Needed: the middle housing section of a servo motor, which grips the stator and carries off its heat. Measure z from the rear end.

- Length between the neighbours' faces: 42 mm. Outside: within a 60 mm square.
- Stator: steel ring, 55.09 mm outside, from z = 3.5 to 33.5. It must be stopped at its front end and held against 2.23 Nm, up to 100 °C.
- Rear neighbour: spigot 54.97 mm, 3 mm long. Front neighbour: spigot 53.97 mm, 2.5 mm long. Each joint is sealed by an O-ring of 1 mm cord lying round the spigot, against the neighbour's flat face.
- Four M3 tie screws pass right through on a 31.75 mm radius, at 58.5° and every 90° from there.
- M5 screws with 8.5 mm heads pass along the four corners, centred at x, y = ±24.75 mm.
- Dust and water jets outside (IP65). Yearly need: 40,000.

Everything on the outside runs straight from end to end: the flats, the corner flutes and the screw holes. An extrusion in 6063-T6 gives all of it without draft and conducts heat well. Only the ends and the bore are then machined.

The flutes have a 4.5 mm radius, 0.25 mm more than the M5 heads. The 3.4 mm tie holes sit in the ridges beside them, 1.2 mm from the flat at the nearest point.

The bore is 55 mm, so the stator goes in with 0.09 mm of interference after the frame is heated. At 100 °C the aluminium has outgrown the steel by 0.05 mm and 0.04 mm of grip is left. At z = 33.5 the bore steps down to 54 mm, and this 0.5 mm shoulder stops the stator.

Each end has an O-ring seat 0.75 mm deep, which squeezes the cord by a quarter. The wall is 2.5 mm at the flats and 1.2 mm beside the rear seat.

CAD program (FreeCAD, mm):

```python
"""Frame. Extruded section. Origin: the middle of its rear end. The stator stops on the step in its bore."""

import FreeCAD as App
import Part
from FreeCAD import Vector
from math import cos, radians, sin

FRAME_FRONT_Z = 110
FRAME_REAR_Z = 68
SIDE = 60
FLUTE_R = 4.5
RIDGE_R = 3
LEAD_IN = 0.3
TIE_R, TIE_ANGLE = 31.75, 58.5
TIE_D = 3
O_RING_DEPTH = 0.75
O_RING_ROOM = 1.3
CLEARANCE = {2: 2.4, 2.5: 2.9, 3: 3.4}  # holes for screws, ISO 273 medium
MOUNT_PCD = 70
FRONT_SPIGOT_D = 54
SHEET_T, SHEETS = 0.5, 60
STACK_L = SHEETS * SHEET_T
STACK_Z = 71.5
STATOR_D = 55
FRAME_L = FRAME_FRONT_Z - FRAME_REAR_Z


def polar(radius, angle):
    return radius * cos(radians(angle)), radius * sin(radians(angle))


def circle_of(radius, count, start=0):
    return [polar(radius, start + k * 360 / count) for k in range(count)]


TIE_HOLES = circle_of(TIE_R, 4, TIE_ANGLE)
MOUNT_HOLES = circle_of(MOUNT_PCD / 2, 4, 45)
FLUTE_AT = MOUNT_HOLES[0][0] - FLUTE_R


def fluted_corners():
    """Corners of the body's section as (x, y, radius), counter-clockwise."""
    flat, flute = SIDE / 2, FLUTE_AT
    quarter = [(flat, flute, RIDGE_R), (flute, flute, FLUTE_R), (flute, flat, RIDGE_R)]
    return [(x * c - y * s, x * s + y * c, r) for c, s in ((1, 0), (0, 1), (-1, 0), (0, -1)) for x, y, r in quarter]


def rounded(corners):
    """A face through square corners (x, y, radius)."""
    points = [Vector(x, y, 0) for x, y, _ in corners]
    arcs = []
    for k, (_, _, radius) in enumerate(corners):
        corner = points[k]
        back = (points[k - 1] - corner).normalize()
        ahead = (points[(k + 1) % len(points)] - corner).normalize()
        middle = corner + (back + ahead) * (radius * (1 - cos(radians(45))))
        arcs.append((corner + back * radius, middle, corner + ahead * radius))
    edges = []
    for k, (start, middle, end) in enumerate(arcs):
        edges.append(Part.LineSegment(arcs[k - 1][2], start).toShape())
        edges.append(Part.Arc(start, middle, end).toShape())
    return Part.Face(Part.Wire(edges))


def turned(corners):
    """Half a section through corners (radius, z), revolved about Z."""
    points = [Vector(r, 0, z) for r, z in corners]
    section = Part.Face(Part.makePolygon(points + points[:1]))
    return section.revolve(Vector(0, 0, 0), Vector(0, 0, 1), 360)


def socket_corners(diameter, face, way):
    """A seat for a spigot, with the room for its O-ring, from the face inward; way: +1 if the metal lies above."""
    r, room = diameter / 2, diameter / 2 + O_RING_ROOM
    floor = face + way * O_RING_DEPTH
    return [(room, face), (room, floor), (r + LEAD_IN, floor), (r, floor + way * LEAD_IN)]


step = STACK_Z + STACK_L - FRAME_REAR_Z
frame = rounded(fluted_corners()).extrude(Vector(0, 0, FRAME_L))
bore = [(0, 0), *socket_corners(STATOR_D, 0, 1), (STATOR_D / 2, step), (FRONT_SPIGOT_D / 2, step), *socket_corners(FRONT_SPIGOT_D, FRAME_L, -1)[::-1], (0, FRAME_L)]
frame = frame.cut(turned(bore))
for x, y in TIE_HOLES:
    frame = frame.cut(Part.makeCylinder(CLEARANCE[TIE_D] / 2, FRAME_L, Vector(x, y, 0)))

result = frame
Part.show(result)
```
